What touches the sack? A gripper presses sacks and cartons onto a fork from above with 1,870 N, through a flat aluminium plate. The plate is 300 × 220 mm with corner radii of 20 mm. Bare aluminium would slip and mark the load.

Design the layer between. In a fast swing the load pulls sideways with up to 990 N, and I'd like this face alone to hold that. Four button-head screws stand out of the plate's underside, 20 mm either side of the middle along the plate's length and 40 mm across it. Their heads are 14 mm across and 4.4 mm high, and they must not touch the load but must stay reachable. With the clamp drawn up there are 10 mm between plate and the tallest load. Expect mineral dust and some oil. Quantity: 400 a year.

Grip decides the material. On rubber I assume a friction of 0.6, so 1,870 N holds about 1,120 N, more than the 990 N asked. That is to be tried with dusty sacks. NBR tolerates the oil.

The pad covers the whole plate, 300 × 220 mm with the same 20 mm corners, so no metal edge meets the load. Over that area the pressure is only about 0.03 MPa, which a carton can bear.

It is 6 mm thick. The screw heads are 4.4 mm high and stay 1.6 mm below its face, and 4 mm remain above the tallest load. Four 18 mm holes leave 2 mm round each head, so the screws can be undone with the pad in place. It is cut from sheet with a steel-rule die, which is cheap enough for 400 a year, and glued to the plate.

The model, in CadQuery:

```python
"""Clamp pad."""

import cadquery as cq

YOKE_SCREWS = [(x, y) for x in (-20, 20) for y in (-40, 40)]
CLAMP_PLATE = (300, 220, 20)  # length, width, corner radius
CLAMP_PAD_T = 6
CLAMP_PAD_HOLES = 18

length, width, r = CLAMP_PLATE

result = (
    cq.Workplane("XY")
    .rect(length, width)
    .extrude(CLAMP_PAD_T)
    .edges("|Z")
    .fillet(r)
    .faces(">Z")
    .workplane(origin=(0, 0, 0))
    .pushPoints(YOKE_SCREWS)
    .hole(CLAMP_PAD_HOLES)
)
```
